The rover has two masts, and the same fitting should top both.

On the rear mast it closes a 48 mm tube with a 44 mm bore, for good. On the front mast it enters a 44 mm socket, 31 mm deep, and must stay removable; a set screw there presses inward 8 mm below the rim.

On top goes a 12.7 mm plate with four countersunk M4 holes on a 40 mm circle. The camera or antenna unit is screwed to that plate from below. The nearest of those screw heads reaches in to 34 mm from the mast's axis and needs a straight driver.

The heavier load is the camera unit: about 2 kg, turning with up to 4 N m. Rain and dust get everywhere. Make four a year.

One spigot serves both masts. It is 43.85 mm in diameter and 30 mm long, which leaves room for glue in the tube and slides into the socket. There the set screw has to hold the camera unit's 4 N m, which is only 182 N at the spigot's surface. A cross thread M4, 8 mm below the shoulder, takes a lock screw through the tube. In the socket the fitting is turned by 90°, so that the set screw meets solid metal.

Above the shoulder a 48 mm neck continues the mast, then flares to a 62 mm seat. That supports the plate outside its screws, yet stays 3 mm inside the nearest screw head, so a driver passes straight up. The seat has four M4 threads, 9 mm deep.

All of it is round, so I turn it from 6061 bar and add the threads afterwards. A 28 mm bore runs right through.

The part in build123d (millimetres):

```python
"""Mast head."""

import math
from types import SimpleNamespace as Sizes
from build123d import *

PITCH = {2: 0.4, 2.5: 0.45, 3: 0.5, 4: 0.7, 5: 0.8, 6: 1, 8: 1, 12: 1, 15: 1}  # M8, M12 and M15 are fine threads
BREAK = 0.4  # lead-in on turned edges and bores, and the chamfer on cut edges of pieces too large to tumble
BOND = 0.15  # play of a glued spigot
MAST = Sizes(d=48, wall=2, rear_x=153, front_x=348, rear_top=1005, front_top=764, spigot=30, bore=36, m=4, pin=8, port_down=42, port_turn=120, drip=26)
HEAD = Sizes(neck=24, flare=6, d=62, high=36, bore=28, pcd=40, n=4, m=4)
BELOW = (Align.CENTER, Align.CENTER, Align.MAX)
Y = Vector(0, 1, 0)


def polar(r, angle, centre=(0, 0)):
    return centre[0] + r * math.cos(math.radians(angle)), centre[1] + r * math.sin(math.radians(angle))


def circle_of(pcd, n, turn=0):
    return [polar(pcd / 2, turn + 360 * k / n) for k in range(n)]


def frame(origin, z, x=None):
    return Location(Plane(origin=origin, z_dir=z, x_dir=x))


def from_above(spots, z):
    return [Pos(x, y, z) for x, y in spots]


def outline(points):
    """A face through corners (x, y) or (x, y, radius)."""
    corners, ends, edges = [Vector(p[0], p[1]) for p in points], [], []
    for k, p in enumerate(points):
        here = corners[k]
        back, on = (corners[k - 1] - here).normalized(), (corners[(k + 1) % len(points)] - here).normalized()
        r, half = p[2] if len(p) > 2 else 0, math.acos(max(-1, min(1, back.dot(on)))) / 2
        ends.append((here + back * r / math.tan(half), here + (back + on).normalized() * r * (1 / math.sin(half) - 1), here + on * r / math.tan(half)) if r else (here, None, here))
    for before, (a, middle, b) in zip(ends[-1:] + ends, ends):
        if (a - before[2]).length > 1e-6:
            edges.append(Edge.make_line(before[2], a))
        if middle is not None:
            edges.append(Edge.make_three_point_arc(a, middle, b))
    face = Face(Wire(edges))
    return face if face.normal_at().Z > 0 else -face


def section(points, broken=BREAK):
    """Half section of a round piece through (diameter, z) or (diameter, z, radius); square outside corners are chamfered."""
    ps = [Vector(p[0] / 2, p[1]) for p in points]
    sense = sum(a.cross(b).Z for a, b in zip(ps, ps[1:] + ps[:1]))
    cut = []
    for k, here in enumerate(ps):
        back, on = ps[k - 1] - here, ps[(k + 1) % len(ps)] - here
        if broken and len(points[k]) == 2 and here.X > 0 and abs(back.dot(on)) < 1e-6 and on.cross(back).Z * sense > 0:
            size = min(broken, back.length / 2.5, on.length / 2.5)
            cut += [tuple(here + way.normalized() * size)[:2] for way in (back, on)]
        else:
            cut.append((here.X, here.Y, *points[k][2:]))
    return Plane.XZ * outline(cut)


def drill(places, d, depth):
    with Locations(*places):
        Cylinder(d / 2, depth, align=BELOW, mode=Mode.SUBTRACT)


def tap(places, m, depth):
    """Blind thread; the core hole goes on by three pitches."""
    drill(places, m, depth)
    drill(places, round(m - PITCH[m], 2), depth + 3 * PITCH[m])


MAST_SPIGOT = MAST.d - 2 * MAST.wall - BOND
HEAD_SPOTS = circle_of(HEAD.pcd, HEAD.n, 45)


def mast_pin(z, d=MAST.d):
    return frame((0, -d / 2, z), -Y)


h = HEAD
with BuildPart() as head:
    revolve(section([(h.bore, -MAST.spigot), (MAST_SPIGOT, -MAST.spigot), (MAST_SPIGOT, 0), (MAST.d, 0), (MAST.d, h.neck), (h.d, h.neck + h.flare), (h.d, h.high), (h.bore, h.high)]), Axis.Z)
    tap(from_above(HEAD_SPOTS, h.high), h.m, 9)
    drill([mast_pin(-MAST.pin)], MAST.m, MAST.d / 4)

result = head.part
```
